At each end of a step motor's core, the copper must be kept off the iron and the rotor. One part should serve both ends. Positions are from the core's end face and the shaft axis.
- Core: eight poles 8 mm wide, shoes' backs at 23.5 mm, slot floors at 33 mm. Three 3 mm holes on a 75 mm circle at 0, 90 and 180 degrees.
- Rotor: 42 mm across.
- Slot liners, 0.25 mm thick, stand out 3.5 mm and must not creep out.
- Slot wedges, 0.25 mm thick, are pushed in after winding, between the liners' lips and the coils, and stand out 3.5 mm too.
- Coils: 28 turns of 0.85 mm wire a pole, from 24.1 to 31.3 mm.
- At the rear, a 1.6 mm ring board sits at 15.3 mm, with 2.2 mm holes on a 69.6 mm circle at the same three angles.
- M4 screws at 45, 135, 225 and 315 degrees and a 3.5 mm pin at 270 degrees pass on the 75 mm circle.
- Room: 17.7 mm high; 82 mm across for the first 4.3 mm, then 76 mm, with bosses round the screws and the pin.
- 100 °C, flame-retardant; 10,000 a year.

Coil guides, liner stops and board supports in one piece call for a moulding. Glass-filled nylon 6 in a V0 grade stands the heat and the winding tension. The tool parts at the face on the core, and walls have 1 degree of draft. The noses' end walls have it too, since straight ones, 7.6 mm high outside and 6.1 mm inside, would drag along the steel. They lean inward from the foot, by 0.13 mm outside and 0.11 mm inside. At its top the nose still reaches 31.47 mm, 0.17 mm past the coil.

Over each pole lies a round-topped nose, 7.6 mm high, so that the wire bends without a sharp edge. It is cored from below to avoid a thick lump. Inside it, a cheek 12 mm wide and 15.3 mm high keeps the turns off the rotor. The bore of 43.8 mm clears the rotor by 0.9 mm.

Above each slot's floor a small ledge at 3.6 mm stops the liner. Three 2.8 mm pegs locate the part in the core. Three pillars carry the board at 15.3 mm, with 2 mm pegs through its holes. The front one simply leaves them unused. Notches in the rim let the screws and the pin pass.

The part in CadQuery (millimetres):

```python
"""End insulator. Lies on the core's end at z = 0, keeps the end turns off the iron and stops the liners. The rear one carries the board."""

import math
import cadquery as cq

LEAD_IN = 0.4  # chamfer on the pegs' tips and where the liners enter
TIE_CIRCLE = 75
DIAGONALS = (45, 135, 225, 315)
CLOCK_ANGLE = 270
BOSS_ANGLES = (*DIAGONALS, CLOCK_ANGLE)
TEETH = 50
ROTOR_D = 42
TOOTH_PITCH = 360 / TEETH
POLES, POLE_TEETH, POLE_W = 8, 5, 8
POLE_PITCH = 360 / POLES
SHOE_ANGLE = (POLE_TEETH - 1 + 0.43) * TOOTH_PITCH / 2  # a tooth is 0.43 of its pitch
SHOE_BACK, SLOT_FLOOR, SLOT_CORNER = 23.5, 33, 0.75
PEG_D = 2.8
PEG_L = 3
LINER_T = 0.25
LINER_CUFF = 3.5
WEDGE_T, WEDGE_PLAY = 0.25, 0.1  # laps both lips after winding, for 3.5 of creepage at the mouth
COIL_FOOT = SHOE_BACK + LINER_T + WEDGE_T + WEDGE_PLAY
INSULATOR_D, INSULATOR_T, INSULATOR_BORE, INSULATOR_FILLET, MOULD_DRAFT = 81, 1.5, 43.8, 0.4, 1
INSULATOR_PLAY = 0.15  # round the liners
NOSE_END, CHEEK_H, CHEEK_W, CHEEK_RIB, RIM_H, RIM_T, NOTCH_W = 31.6, 15.3, 12, 4, 3, 1.3, 5.2
NOSE_H = LINER_CUFF + POLE_W / 2 + LINER_T
LEDGE_W, LEDGE_T, LEDGE_REACH, LEDGE_Z = 8, 1, 0.7, LINER_CUFF + 0.1  # over each slot's floor, it stops the liner's end
PILLAR_CIRCLE = 69.6
PILLAR_D = 3.4
PILLAR_PEG = 2
BOARD_T = 1.6


def tan(degrees):
    return math.tan(math.radians(degrees))


def polar(radius, degrees):
    return radius * math.cos(math.radians(degrees)), radius * math.sin(math.radians(degrees))


def ring_of(diameter, angles):
    return [polar(diameter / 2, a) for a in angles]


def at_poles(body, start_angle=0):
    """Copies of a body, one per pole, turned about z."""
    return [body.rotate((0, 0, 0), (0, 0, 1), start_angle + i * POLE_PITCH) for i in range(POLES)]


def across_slot(points):
    """Points beside the pole on +x, followed by their mirror images beside the next pole."""
    return points + [polar(math.hypot(x, y), POLE_PITCH - math.degrees(math.atan2(y, x))) for x, y in reversed(points)]


def slot_corners(inset=0):
    """The slot between the pole on +x and the next one, from mouth to mouth; inset makes it smaller."""
    back, side = SHOE_BACK + inset, POLE_W / 2 + inset
    cos, sin = polar(1, POLE_PITCH / 2)
    return across_slot([polar(ROTOR_D / 2 - 1, SHOE_ANGLE), (back, back * tan(SHOE_ANGLE)), (back, side), ((SLOT_FLOOR - inset - side * sin) / cos, side)])


def slot_face(inset=0):
    corners = [cq.Vector(*c) for c in slot_corners(inset)]
    face = cq.Face.makeFromWires(cq.Wire.makePolygon(corners, close=True))
    rounded = [v for v in face.Vertices() if any((v.Center() - c).Length < 0.001 for c in corners[2:6])]
    return face.fillet2D(SLOT_CORNER - inset, rounded)


PEG_ANGLES = (0, 90, 180)  # the insulators' pegs and pillars; the fourth hole takes the spring pin


def nose_section(x, inset=0):
    """The insulator's round-topped nose that the wire bends over, cut at x; inset gives its core."""
    foot = POLE_W / 2 - INSULATOR_PLAY - inset
    rise = NOSE_H - inset - foot
    side = foot - rise * tan(MOULD_DRAFT)
    return (
        cq.Workplane("YZ", origin=(x, 0, 0))
        .moveTo(-side, rise)
        .lineTo(-foot, 0)
        .lineTo(foot, 0)
        .lineTo(side, rise)
        .tangentArcPoint((-side, rise), relative=False)
        .close()
    )


def drafted_nose(start, end, inset=0):
    """The nose from start to end, with end walls that lean inward from the foot; inset gives its core, with rounded ends."""
    lean = NOSE_H * tan(MOULD_DRAFT)
    side_view = (  # from the side; it is start to end long at z = 0
        cq.Workplane("XZ")
        .polyline([(start - lean, -NOSE_H), (end + lean, -NOSE_H), (end - lean, NOSE_H), (start + lean, NOSE_H)])
        .close()
        .extrude(POLE_W / 2, both=True)
    )
    block = nose_section(start - lean, inset).extrude(end - start + 2 * lean).intersect(side_view)
    if inset:
        block = block.edges("not %LINE").fillet(INSULATOR_FILLET)
    return block


def liner_stop():
    """A wall behind a slot's floor on +x, with a ledge over the liner's end."""
    floor, top, lean = SLOT_FLOOR + INSULATOR_PLAY, LEDGE_Z + LEDGE_T, LEDGE_Z * tan(MOULD_DRAFT)
    depth = INSULATOR_T + INSULATOR_PLAY + LEDGE_REACH
    under_ledge = (
        cq.Workplane("XZ")
        .polyline([(0, 0), (floor + lean, 0), (floor, LEDGE_Z), (0, LEDGE_Z)])
        .close()
        .extrude(LEDGE_W, both=True)
    )
    return (
        cq.Workplane("XY")
        .moveTo(floor + INSULATOR_T - depth / 2, 0)
        .rect(depth, LEDGE_W)
        .extrude(top, taper=MOULD_DRAFT)
        .cut(under_ledge)
    )


slot, mouth, back = slot_face(-INSULATOR_PLAY), slot_face(-INSULATOR_PLAY - LEAD_IN), SHOE_BACK - INSULATOR_PLAY
nose = drafted_nose(back - INSULATOR_T / 2, NOSE_END)  # starts inside the cheek
core, stop = drafted_nose(COIL_FOOT, NOSE_END - INSULATOR_T, INSULATOR_T), liner_stop()
lead_in = cq.Workplane(
    obj=cq.Solid.makeLoft([mouth.outerWire(), slot.outerWire().moved(cq.Location((0, 0, LEAD_IN)))], True)
)

pole = (  # cheek that keeps the turns off the rotor; its rib keeps them out of the wedge's way
    cq.Workplane("XY")
    .polyline([
        (INSULATOR_BORE / 2, -CHEEK_W / 2),
        (back, -CHEEK_W / 2),
        (back, -CHEEK_RIB / 2),
        (COIL_FOOT, -CHEEK_RIB / 2),
        (COIL_FOOT, CHEEK_RIB / 2),
        (back, CHEEK_RIB / 2),
        (back, CHEEK_W / 2),
        (INSULATOR_BORE / 2, CHEEK_W / 2),
    ])
    .close()
    .extrude(CHEEK_H, taper=MOULD_DRAFT)
    .union(nose)
    .cut(core)  # cored from below
)

outer = INSULATOR_D / 2
insulator = (
    cq.Workplane("XZ")
    .polyline([
        (INSULATOR_BORE / 2, 0),
        (outer, 0),
        (outer - RIM_H * tan(MOULD_DRAFT), RIM_H),
        (outer - RIM_T, RIM_H),
        (outer - RIM_T - 0.1, INSULATOR_T),
        (INSULATOR_BORE / 2, INSULATOR_T),
    ])
    .close()
    .revolve(360, (0, 0, 0), (0, 1, 0))
    .edges(cq.selectors.RadiusNthSelector(1))  # the rim's inner foot
    .fillet(INSULATOR_FILLET)
)

opening = (
    cq.Workplane("XY")
    .box(NOSE_END - back - INSULATOR_T / 2, POLE_W + 2, RIM_H, centered=(False, True, False))
    .translate((back, 0, 0))
    .union(cq.Workplane(obj=cq.Solid.extrudeLinear(slot, cq.Vector(0, 0, RIM_H))))
)
for body in at_poles(opening):
    insulator = insulator.cut(body)
for body in at_poles(pole) + at_poles(stop, POLE_PITCH / 2):
    insulator = insulator.union(body)
for body in at_poles(lead_in):  # leads the liners' ends in
    insulator = insulator.cut(body)

notch = (  # notches for the tie screws and the spring pin
    cq.Workplane("XY")
    .center(TIE_CIRCLE / 2 + NOTCH_W / 2, 0)
    .slot2D(2 * NOTCH_W, NOTCH_W)
    .extrude(RIM_H, taper=-MOULD_DRAFT)
)
for angle in BOSS_ANGLES:
    insulator = insulator.cut(notch.rotate((0, 0, 0), (0, 0, 1), angle))

pillars = (
    cq.Workplane("XY")
    .pushPoints(ring_of(PILLAR_CIRCLE, PEG_ANGLES))
    .circle(PILLAR_D / 2 + CHEEK_H * tan(MOULD_DRAFT))
    .extrude(CHEEK_H, taper=MOULD_DRAFT)
)
board_pegs = (
    cq.Workplane("XY")
    .pushPoints(ring_of(PILLAR_CIRCLE, PEG_ANGLES))
    .circle(PILLAR_PEG / 2)
    .extrude(CHEEK_H + BOARD_T)
    .edges(">Z")
    .chamfer(LEAD_IN)
)
core_pegs = (
    cq.Workplane("XY")
    .pushPoints(ring_of(TIE_CIRCLE, PEG_ANGLES))
    .circle(PEG_D / 2)
    .extrude(-PEG_L)
    .edges("<Z")
    .chamfer(LEAD_IN)
)
insulator = insulator.union(pillars).union(board_pegs).union(core_pegs)

result = insulator
```
